This part joins both arms of a 110 kg robot to its frame; 50 are needed a year. All distances run from the point where the two arm axes cross. The axes lie 45° either side of the middle line, square to each other. Each arm's seat stands 128 mm out: a 102 mm disc with a 20 mm spigot 4 mm long, eight M6 screws on a 72 mm circle and a 6 mm dowel at 22 mm radius. From the seat's middle the dowel lies downward, 22.2° off square to the axes' plane and towards the frame's plate; seen from the arm, a screw follows 37.5° counter-clockwise. The frame's plate meets the part 45 mm out on the middle line, with four M8 screws at 132 x 60 mm and two dowels 136 mm apart. A neck bracket lies 52 mm above the axes' plane, on two M6 screws 60 mm apart, 114 mm out. Two M12 lifting eyes go into that same face, 80 mm out. Each arm can load its seat with 210 N·m.

The angle between the arms depends on this part, so I mill it from one piece of 6061-T6 plate. A weldment would need the same faces machined after welding.

Seen from above the axes' plane, it is a wedge with two arm faces square to each other. Each face measures 104 x 104 mm, just enough for the 102 mm seat. The thickness is 104 mm, centred on the axes, which also puts the neck bracket's face at 52 mm.

A 96 x 38 mm window through the middle takes out 0.9 kg. It leaves 28 mm of metal on the neck's side and 16 mm at the frame.

The lifting threads stand at ±64 mm, 10 mm beyond the window's ends, and are 24 mm deep. Dowel holes are 5.98 mm for a press fit. Each arm face is cut on an angle plate.

The part in CadQuery (millimetres):

```python
"""Shoulder block. The origin is where the two arm axes cross; z runs out on the middle line, y up from the axes' plane."""

import math
import cadquery as cq

LEAN, SPLAY = 30, 45  # the torso's lean; each J1 axis off the middle plane
PRESS = 0.02
BUS_IN_AT = 15
ISO_PIN = 6
TOP_BOLTS = (132, 60)
TOP_DOWELS = [(-68, 0), (68, 0)]
BLOCK_BACK, BLOCK_FACE, BLOCK_T, BLOCK_WINDOW, BLOCK_WINDOW_Z, BLOCK_SCREWS = 45, 128, 104, (96, 38), 80, (30, 114)
LIFTING_EYE, LIFTING_THREAD = (64, 80), 12  # for two eye bolts DIN 580 M12
BASE_PCD = 72
BASE_SPIGOT = 20
BASE_DOWEL_R = 22
METRIC = {2: (0.4, 2.4, 3.8, 1.5), 2.5: (0.45, 2.9, 4.5, 2), 3: (0.5, 3.4, 5.5, 2.5), 4: (0.7, 4.5, 7, 3), 6: (1, 6.6, 10, 5), 8: (1.25, 9, 13, 6), 10: (1.5, 11, 16, 8), 12: (1.75, 13.5, 18, 10)}


def polar(radius, angle, z=0):
    return cq.Vector(radius * math.cos(math.radians(angle)), radius * math.sin(math.radians(angle)), z)


def tap_drill(m):
    return round(m - METRIC[m][0] + 0.001, 2 if m < 8 else 1)


def thread_depth(m):
    return {2.5: 6, 3: 8, 4: 9, 6: 12, 8: 18, 12: 24}[m]


def drill_depth(m):
    return thread_depth(m) + math.ceil(4 * METRIC[m][0]) / 2


def tapped(m):
    """Sizes of a blind tapped hole, as cboreHole takes them."""
    return tap_drill(m), m, thread_depth(m), drill_depth(m)


def block_outline():
    """Corners of the shoulder block as (x, z): the two arm faces stand square to each other."""
    middle, half = polar(BLOCK_FACE, 90 - SPLAY), polar(BLOCK_T / 2, -SPLAY)
    low, high = middle + half, middle - half
    right = [(low.x, BLOCK_BACK), (low.x, low.y), (high.x, high.y)]
    return right + [(-x, z) for x, z in right[::-1]]


def arm_face(side):
    """z along the J1 axis, x square to it in the robot's upright plane; side is 1 for the left arm."""
    lean, splay = math.radians(LEAN), math.radians(SPLAY)
    axis = cq.Vector(side * math.sin(splay), 0, math.cos(splay))
    upright = cq.Vector(0, math.cos(lean), math.sin(lean))
    return cq.Plane(origin=axis * BLOCK_FACE, xDir=upright.cross(axis).cross(axis), normal=axis)


def both_sides(place):
    return [(side * place[0], place[1]) for side in (1, -1)]


block = (
    cq.Workplane("XZ")
    .polyline(block_outline())
    .close()
    .pushPoints([(0, BLOCK_WINDOW_Z)])
    .slot2D(*BLOCK_WINDOW)
    .extrude(BLOCK_T / 2, both=True)
)

block = (
    block.faces("<Z")
    .workplane(origin=(0, 0, BLOCK_BACK))
    .rarray(*TOP_BOLTS, 2, 2)
    .cboreHole(*tapped(8))
    .pushPoints(TOP_DOWELS)
    .hole(ISO_PIN - PRESS, 9)
)

block = (
    block.faces(">Y")
    .workplane(origin=(0, BLOCK_T / 2, 0))
    .pushPoints(both_sides(BLOCK_SCREWS))
    .cboreHole(*tapped(6))
    .pushPoints(both_sides(LIFTING_EYE))
    .cboreHole(*tapped(LIFTING_THREAD))
)

for side in (1, -1):
    block = (
        block.copyWorkplane(cq.Workplane(arm_face(side)))
        .pushPoints([(0, 0)])
        .hole(BASE_SPIGOT, 6)
        .polarArray(BASE_PCD / 2, BUS_IN_AT + 22.5, 360, 8)
        .cboreHole(*tapped(6))
        .pushPoints([(BASE_DOWEL_R, 0)])
        .hole(ISO_PIN - PRESS, 9)
    )

result = block
```
